When a patient pulls on a hand rail, the treadmill frame wants to lift off the floor; this piece holds it down to the gantry's floor tube beside it. Both the 48.3 mm floor tube and the frame's steel rail have their undersides 10 mm above the floor. Measured sideways from the tube's axis, the rail covers 35 to 75 mm. An M6 × 55 screw comes down through the tube on its axis and must find its thread below. The pull at the screw is at most 150 N. Two places per machine need one, so 40 a year.

There are only 10 mm under the tube and the rail, so the tie is a flat S235 bar, 8 mm thick, with 2 mm left to the floor. It is welded under the rail and tapped M6 for the screw. The screw reaches 55 − 48.3 = 6.7 mm into the thread, more than its own diameter, and does not come out below.

The bar is 40 mm wide. It reaches from 15 mm beyond the screw to the rail's far edge at 75 mm, so both rail edges can be welded. When the frame lifts, the bar bears up against the tube, not on the screw's thread. The tube's 150 N, on the screw's axis, bends it at the rail's near edge by 5.3 N m: 5,250 / 427 = 12 MPa. Thread depth sets the thickness, not strength.

The outline is laser-cut, with 10 mm corners at the free end, then drilled and tapped. It is coated with the welded frame.

The part in CadQuery (millimetres):

```python
"""Left frame tie, about its screw's axis: its top face is at z = 0, 10 mm above the floor, and the rail lies toward -x."""

import cadquery as cq

GANTRY_X = 465
FRAME_X = -60
POST_X = 350
POST_W = 40
RAIL_IN = POST_X - POST_W / 2
FRAME_TIE_T = 8
FRAME_TIE_W = {-1: 40, 1: 50}
FRAME_TIE_END = 15


side = -1

reach, half = GANTRY_X - side * FRAME_X - RAIL_IN, FRAME_TIE_W[side] / 2
piece = (
    cq.Workplane("XY")
    .polyline([(-reach, -half), (FRAME_TIE_END, -half), (FRAME_TIE_END, half), (-reach, half)])
    .close()
    .extrude(-FRAME_TIE_T)
    .edges("|Z and <X")
    .fillet(3)
    .edges("|Z and >X")
    .fillet(10)
    .faces(">Z")
    .workplane(origin=(0, 0, 0))
    .hole(6)
)

result = piece
```
